Cables pass along the axis of a robot's forearm, through a reducer whose hollow input shaft spins at up to 3,333 rpm. Something must keep them off that shaft.

All distances run back from the front seat on the forearm hub:
- hub bore Ø45 from 0 to 19 mm; four M3 threads on Ø57 in the seat, which is 69 mm across;
- spinning shaft, bore Ø46, from 20 to 97 mm;
- belt wheel on it, bore Ø47, from 95 to 108 mm;
- ball bearing, bore 45, from 122 to 129 mm, held in the fixed housing.

The part turns with the forearm, ±160° at up to 67 rpm. Inside go an 18 mm welding cable, a 2.4 mm sensor cable and the leads of two small motors, which need a clear 38 mm and slide and twist as the arm works. No sharp edge may touch them. Need: 400 a year.

There are only 4 mm of radius between the cables' 38 mm and the shaft's 46 mm bore, so this is a thin tube held at both ends. I turn it from acetal, which cables slide on without chafing and which does no harm to a lead's insulation.

The bore is 40 mm and the outside 45.04 mm, a wall of 2.5 mm. That outside is a light press in both the hub and the bearing, and leaves 0.48 mm to the spinning shaft. Held at one end only, the tube would not sag, for its own weight bends it by less than 0.01 mm, but a snagged cable could push it across that gap. It therefore runs on through the bearing and ends 133 mm behind the seat, with a 2 mm taper to lead it in.

A flange 67 mm across and 4 mm thick takes four M3 screws and stops the tube from turning in the hub. The front mouth flares to 44 mm, and the rear edge is chamfered, so the cables meet only blunt corners, of 124° or more.

The part in CadQuery (millimetres):

```python
"""Cable liner for the forearm's axis (J4). z runs forward; the hub's front seat is at z = 19."""

import cadquery as cq

CLEARANCE = {2.5: 2.9, 3: 3.4, 4: 4.5, 5: 5.5, 6: 6.6, 8: 9, 10: 11, 12: 13}
HUB_T = 16
J4_LINER = [(20.8, -114), (21.8, -114), (22.52, -112), (22.52, HUB_T + 3), (33.5, HUB_T + 3), (33.5, HUB_T + 7), (22, HUB_T + 7), (20, HUB_T + 4), (20, -113)]

result = (
    cq.Workplane("XZ")
    .polyline(J4_LINER)
    .close()
    .revolve(360, (0, 0, 0), (0, 1, 0))
    .faces(">Z")
    .workplane(origin=(0, 0, HUB_T + 7))
    .polarArray(57 / 2, 45, 360, 4)
    .hole(CLEARANCE[3])
)
```
